A robot tool is bolted to this stem, which an air piston holds in its seat until a collision knocks it loose. Datum: centre of its underside.
- Tool face at 19 mm: M6 centre screw, two 2 mm dowels on a 10 mm circle at 105° and 300°.
- Three pins carry the seating balls, centred 10.7 mm out and 2.5 mm up, at 0°, 120° and 240°. Shanks are 3 mm, 3.8 mm long, a press fit, shouldering 8.3 mm from the axis.
- Below: a hardened piston pad, flat over 12.3 mm, pushing with 457 N.
- A fixed 4.7 mm post ends 0.4 mm below the underside.
- Around: a 20 mm bore up to 6.6 mm. In its top, a fixed ring with a rounded nose at 6 mm, 15.8 mm across, on which the stem rocks; its bore is 15.2 mm, widening upward.
- Moves 5.1 mm in, tilts 13°, twists 20°. In a crash it sees up to 10.5 N·m in tilt, 7 N·m in twist.
- 1,000 a year, greased.

The faces that slide and locate have to be hard, which points to O1 tool steel: turned, milled at the foot, induction hardened, then ground on its bearing faces and ball holes.

The shoulder is 19.4 mm across, 0.3 mm a side inside the bore. Its flat top at 5.8 mm leaves 0.2 mm to the ring, so the ring doesn't disturb the seat. The 14 mm head passes the ring's 15.2 mm bore, and the neck narrows to 11.7 mm to leave room for tilt. Around the M6 thread the neck sees 10.5 N·m / 146 mm³ = 72 MPa.

The foot is three-sided, with a ball seat at each corner. Its lower edges are crowned R4, because the stem rocks on them.

Pushed fully in, the stem drops 4.7 mm over the post. A 5.4 mm deep hollow, tapering from 9.2 to 7 mm, takes it.

The part in build123d (millimetres):

```python
"""Stem."""

from math import cos, radians, sin, sqrt, tan
from build123d import *

EDGE, BURR = 0.3, 0.15  # lead-ins, and broken edges at seams and threads
TAP_DRILL = {2.5: 2.05, 3: 2.5, 4: 3.3, 5: 4.2, 6: 5.0}
POINT = 140  # drill points
STEM_H, HEAD_D, HEAD_H, HEAD_CONE, NECK_D = 19, 14, 3, 2, 11.7
SLIT_DEPTH = 0.3  # 90 degree alignment slit
SHOULDER_D, SHOULDER_Z, SHOULDER_R, NECK_FILLET = 19.4, 5.8, 0.3, 0.6  # its flat top rocks on the clearance ring's bead through the full tilt
FOOT_H, FOOT_FLAT, FOOT_ROOT_R, BALL_SEAT = 4, 6.2, 0.5, 8.3
FOOT_SOLE, FOOT_EDGE_R = 5, 4  # axis to where the sole's three crowned edges begin
HOLLOW_D, HOLLOW_END_D, HOLLOW_DEPTH, HOLLOW_R = 9.2, 7, 5.4, 0.6  # stays clear of the post until the stem jams in the cover
TOOL_THREAD_D, TOOL_THREAD = 6, 10  # M6 tool screw
TOOL_PIN_D, TOOL_PIN_R, TOOL_PIN_DEPTH, TOOL_PIN_ANGLES = 2, 5, 2.8, (105, 300)  # for ISO 2338 dowels
BALL_Z = 2.5
BALL_ANGLES = (0, 120, 240)
SHANK_D = 3
UP = (Align.CENTER, Align.CENTER, Align.MIN)
DOWN = (Align.CENTER, Align.CENTER, Align.MAX)


def polar(r, angle):
    return r * cos(radians(angle)), r * sin(radians(angle))


def around(r, angles, z=0):
    return [(*polar(r, a), z) for a in angles]


def radial(r, angle, z):
    """A place on the side, with its z pointing away from the axis and its x toward the tool."""
    return Rot(0, 0, angle + 180) * Pos(-r, 0, z) * Rot(0, -90, 0)


def point_length(d):
    return d / 2 / tan(radians(POINT / 2))


def drilled(d, depth, thread_d=None, thread=0, lead=0, flat=False):
    """What a drill, and a tap or a chamfer mill after it, take out below z = 0."""
    top = (thread_d or d) / 2
    steps = [(top, -thread), (d / 2, -thread)] if thread else []
    mouth = [(top + lead, 0), (top, -lead)] if lead else [(top, 0)]
    with BuildPart(mode=Mode.PRIVATE) as hole:
        with BuildSketch(Plane.XZ):
            Polygon((0, 0), (0, -depth - (0 if flat else point_length(d))), (d / 2, -depth), *steps[::-1], *mouth[::-1], align=None)
        revolve(axis=Axis.Z)
    return hole.part


def circles(part, r, z):
    """The round edges of that radius about the axis at that height."""
    return [e for e in part.edges().filter_by(GeomType.CIRCLE) if abs(e.radius - r) < 1e-4 and (e.arc_center - Vector(0, 0, z)).length < 1e-4]


head = STEM_H - HEAD_H
with BuildPart() as stem:
    with BuildSketch(Plane.XZ):
        Polygon(
            (HOLLOW_D / 2 + BURR, 0), (SHOULDER_D / 2, 0), (SHOULDER_D / 2, SHOULDER_Z), (NECK_D / 2, SHOULDER_Z),
            (NECK_D / 2, head - HEAD_CONE), (HEAD_D / 2, head), (HEAD_D / 2, STEM_H - EDGE), (HEAD_D / 2 - EDGE, STEM_H),
            (TOOL_THREAD_D / 2 + EDGE, STEM_H), (TOOL_THREAD_D / 2, STEM_H - EDGE),
            (TOOL_THREAD_D / 2, STEM_H - TOOL_THREAD), (TAP_DRILL[TOOL_THREAD_D] / 2, STEM_H - TOOL_THREAD),
            (TAP_DRILL[TOOL_THREAD_D] / 2, HOLLOW_DEPTH), (HOLLOW_END_D / 2, HOLLOW_DEPTH), (HOLLOW_D / 2, BURR), align=None)
    revolve(axis=Axis.Z)
    fillet(circles(stem, SHOULDER_D / 2, SHOULDER_Z), SHOULDER_R)
    fillet(circles(stem, NECK_D / 2, SHOULDER_Z), NECK_FILLET)
    fillet(circles(stem, HOLLOW_END_D / 2, HOLLOW_DEPTH), HOLLOW_R)
    # Three-sided foot with crowned edges, and a seat and a hole for a ball pin at each corner
    for angle in BALL_ANGLES:
        with BuildSketch(Plane.XZ.rotated((0, 0, angle))):
            with Locations((-FOOT_SOLE, 0)):
                Rectangle(FOOT_EDGE_R, FOOT_H / 2, align=(Align.MAX, Align.CENTER))
                Circle(FOOT_EDGE_R, align=(Align.CENTER, Align.MIN), mode=Mode.SUBTRACT)
            with Locations((-2 * FOOT_FLAT, 0)):
                RectangleRounded(2 * FOOT_FLAT, 2 * FOOT_H, FOOT_ROOT_R)
        extrude(amount=SHOULDER_D / 2, both=True, mode=Mode.SUBTRACT)
    with Locations(*[radial(BALL_SEAT, a, BALL_Z) for a in BALL_ANGLES]):
        Box(2 * SHOULDER_Z, SHOULDER_D, FOOT_FLAT, align=UP, mode=Mode.SUBTRACT)
        add(drilled(SHANK_D, BALL_SEAT - HOLLOW_D / 4, lead=EDGE), mode=Mode.SUBTRACT)
    # Tool face: dowel holes and the alignment slit
    with Locations(*around(TOOL_PIN_R, TOOL_PIN_ANGLES, STEM_H)):
        add(drilled(TOOL_PIN_D, TOOL_PIN_DEPTH, lead=BURR), mode=Mode.SUBTRACT)
    with Locations((HEAD_D / 2, 0, STEM_H)):
        Box(SLIT_DEPTH * sqrt(2), SLIT_DEPTH * sqrt(2), HEAD_H + HEAD_CONE, rotation=(0, 0, 45), align=DOWN, mode=Mode.SUBTRACT)

result = stem.part
```
